Seven razor holders sit on a round bar across a film slitter. They are open on one side, so each can be lifted off or slid to a new place. We need the piece that closes the opening and locks the holder.

The bar is 35 mm in diameter, with a flat 15.5 mm from its axis and about 16 mm wide. The holder is 16 mm thick. On either side of the opening it has a face 15 mm from the bar's axis, with an M5 thread in each; the threads are 48 mm apart.

The holder must not turn on the bar. Film that catches on a razor can pull with 200 N, 64 mm from the bar's axis. Holders should be able to stand close together. Indoors; 280 pieces a year.

A plain strap across the opening does the job: 62 mm long, 16 wide and 10 thick, with two 5.5 mm holes 48 mm apart for M5 screws. It is sawn from bright flat bar, drilled, tumbled and blackened.

The strap bears on the bar's flat, which lies 0.5 mm proud of the holder's faces. So the screws pull the holder hard against the bar before the strap can touch the holder. The flat also squares the holder up.

Caught film turns the holder with 200 N × 64 mm = 12.8 N m. To keep the strap seated on a flat that reaches 8 mm to each side, the screws need 12.8 / 0.008 = 1600 N in all, two thirds on one. That bends the strap with 1067 × 16 = 17 N m: 64 MPa. C45 leaves plenty for screws tightened harder.

It is as wide as the holder is thick, so it doesn't keep holders apart.

CAD program (OpenSCAD, mm):

```openscad
// Holder strap. Its face at y = 0 bears on the bar's flat, 15.5 mm from the bar's axis; z runs along the bar.

$fn = 96;

CLEAR_5 = 5.5;  // clearance hole for M5
HOLDER_T = 16;
STRAP = [62, 10];
STRAP_SCREWS = [-24, 24];
eps = 0.01;

module holder_strap() {
    long = STRAP[0];
    thick = STRAP[1];
    difference() {
        translate([-long / 2, -thick, -HOLDER_T / 2])
            cube([long, thick, HOLDER_T]);
        for (x = STRAP_SCREWS)
            translate([x, eps, 0])
                rotate([90, 0, 0])
                    cylinder(d = CLEAR_5, h = thick + 2 * eps);
    }
}

holder_strap();
```
